The body of a hanging ornamental dragonfly gives it a head, thorax and tail, seen from above and from the side. Datum is the vertical hanging axis, x forward.

- Sits on a flat steel web, 16 mm wide, from x = -7 to 12 mm, and is fixed there.
- A 1.5 mm wire passes through on the axis. Its second leg, 1.6 mm behind the first, ends 3.8 mm above the web and must land on the body's back.
- The wings weigh 22 g with their centre about 4 mm ahead of the axis. Body and wings together should balance within 2 mm of it.
- At least 100 mm long.
- Rain must not collect in it.
- Simple tooling, no trimming; 35,000 a year.

A half shell, open underneath, drains by itself and needs only one forming stroke. It is 0.5 mm DC01 sheet, blanked to its unrolled outline, formed, then pierced 1.6 mm for the wire.

The body runs from x = 34 to -82 mm, 116 mm in all. The long tail puts its own centre well behind the axis, which offsets the wings.

The thorax is 3.5 mm high inside at its crown. At the axis the back's outer face is 3.8 mm up. It slopes to 3.6 mm where the wire's second leg comes down, so the leg as drawn stops 0.2 mm short. The wire must be pushed down about 0.1 mm, until the leg's front edge touches, and braze fills the wedge behind. A narrow flange round the foot laps the web for brazing.

Everything is kept shallow so that the sheet can draw in without tearing: two low eyes, eight grooves 0.35 mm deep across the tail, and radii of 1.5 mm at the foot and 2 mm between the forms. The tail ends in a small notch. Held fast, it bends at an estimated 6 N at its end, to be tested.

The part in FreeCAD (millimetres):

```python
"""Body."""

import math

import FreeCAD as App
import Part
from FreeCAD import Vector

WIRE = 1.5
SEAT = WIRE + 0.1  # the hole that the wire is brazed into
SHEET = 0.5
BODY_EDGE = [  # one side, from the nose to the notched tail: x, y, corner radius
    (34, 0, 0), (34, 3.2, 3), (29.6, 4.8, 1), (27.8, 8, 3), (22.6, 8, 2.5), (21.4, 6.4, 0.8), (17, 7.8, 10), (1, 7.8, 25), (-12, 4, 15),
    (-82, 4.2, 0.6), (-82, 2.4, 0.4), (-80.6, 1.6, 0.4), (-82, 0.8, 0.4), (-82, 0, 0),
]
TAIL_HEIGHT = 2.3
SPINES = [  # the tail, and the thorax with the face. Each is round about an axis through its ends: x, height, corner radius
    [(-91, -1, 0), (-88, TAIL_HEIGHT, 2.5), (4, TAIL_HEIGHT, 4), (10, -1, 0)],
    [(-22, -3, 0), (-2, 3.5, 40), (18.5, 3.5, 8), (23.5, 1.2, 3), (30.5, 2.4, 3.5), (35.5, -3, 0)],
]
EYES, EYE_BALL_R = [(25, 3.9, -1.2), (25, -3.9, -1.2)], 3.4
FOOT_R, VALLEY_R = 1.5, 2  # on the back, where the sheet runs over the die: all round the foot, and between the forms
RIBS, RIB_R, RIB_DEPTH, RIB_ARCH, RIB_ARC = (13, 17, 23, 31, 40, 50, 60, 71), 1, 0.35, 6, 70
FORM_LENGTH, FORM_WIDTH, FORM_DEPTH = 200, 110, 15  # the block that the sheet is pressed over

X_AXIS, Y_AXIS = Vector(1, 0, 0), Vector(0, 1, 0)


def rounded(z, corners):
    """A profile at height z along the corners (x, y, corner radius), closed by a straight line between its ends."""
    points = [Vector(x, y, z) for x, y, _ in corners]
    edges = []
    last = points[0]
    for before, corner, after, (_, _, radius) in zip(points, points[1:], points[2:], corners[1:-1]):
        back, ahead = (before - corner).normalize(), (after - corner).normalize()
        half = back.getAngle(ahead) / 2
        start = corner + back * (radius / math.tan(half))
        middle = corner + (back + ahead).normalize() * (radius / math.sin(half) - radius)
        end = corner + ahead * (radius / math.tan(half))
        edges += [Part.LineSegment(last, start).toShape(), Part.Arc(start, middle, end).toShape()]
        last = end
    edges += [Part.LineSegment(last, points[-1]).toShape(), Part.LineSegment(points[-1], points[0]).toShape()]
    return Part.Face(Part.Wire(edges))


def raised(corners, lift):
    """The corners of half a spine, moved outwards by lift, with both ends still on the axis."""
    points = [Vector(x, y, 0) for x, y, _ in corners]
    normals = [(b - a).normalize().cross(Vector(0, 0, 1)) for a, b in zip(points, points[1:])]
    moved = [(points[0].x + lift / normals[0].x, 0, 0)]
    for point, (_, _, radius), before, after in zip(points[1:-1], corners[1:-1], normals, normals[1:]):
        corner = point + (before + after) * (lift / (1 + before.dot(after)))
        moved.append((corner.x, corner.y, radius + math.copysign(lift, before.cross(after).z)))
    return moved + [(points[-1].x + lift / normals[-1].x, 0, 0)]


def plan(edge):
    """One side of a pressed piece, seen from above and below all its forms."""
    return rounded(-FORM_DEPTH / 2, edge)


def body_form(lift):
    """All that lies under one face of the body: lift is 0 for the hollow side and SHEET for the back."""
    spines = []
    for spine in SPINES:
        middle = spine[0][1]
        corners = raised([(x, middle - height, radius) for x, height, radius in spine], lift)
        spines.append(rounded(middle, corners).revolve(Vector(0, 0, middle), X_AXIS, 360))
    form = spines[0].fuse(spines[1])
    ball = Part.makeSphere(EYE_BALL_R + lift).rotated(Vector(), Y_AXIS, 90)  # its seam points down, into the block
    form = form.fuse([ball.translated(Vector(*eye)) for eye in EYES])
    form = form.fuse(
        Part.makeBox(
            FORM_LENGTH, FORM_WIDTH / 2, FORM_DEPTH + lift,
            Vector(-FORM_LENGTH / 2, -FORM_WIDTH / 4, -FORM_DEPTH),
        )
    )
    valleys = [e for e in form.Edges if e.CenterOfMass.z > lift + 0.01 and isinstance(e.Curve, Part.BSplineCurve)]
    form = form.makeFillet(VALLEY_R + SHEET - lift, valleys)
    top = max((f for f in form.Faces if isinstance(f.Surface, Part.Plane)), key=lambda f: f.CenterOfMass.z)
    foot = min(top.Wires, key=lambda w: w.Length).Edges
    form = form.makeFillet(FOOT_R + SHEET - lift, foot)
    ribs = []
    for x in RIBS:
        circle = Part.makeCircle(RIB_R + SHEET - lift, Vector(-x, RIB_ARCH, 0))
        rib = Part.Face(Part.Wire(circle)).revolve(Vector(), X_AXIS, RIB_ARC)
        rib = rib.rotated(Vector(), X_AXIS, 90 - RIB_ARC / 2)
        ribs.append(rib.translated(Vector(0, 0, TAIL_HEIGHT + SHEET - RIB_DEPTH + RIB_R - RIB_ARCH)))
    return form.cut(ribs)


back, hollow = body_form(SHEET), body_form(0)
side = plan(BODY_EDGE).extrude(Vector(0, 0, FORM_DEPTH))
body = (
    side.fuse(side.mirror(Vector(), Y_AXIS))
    .removeSplitter()
    .common(back)
    .cut(hollow)
    .cut(Part.makeCylinder(SEAT / 2, FORM_DEPTH))
)

result = body
Part.show(result)
```
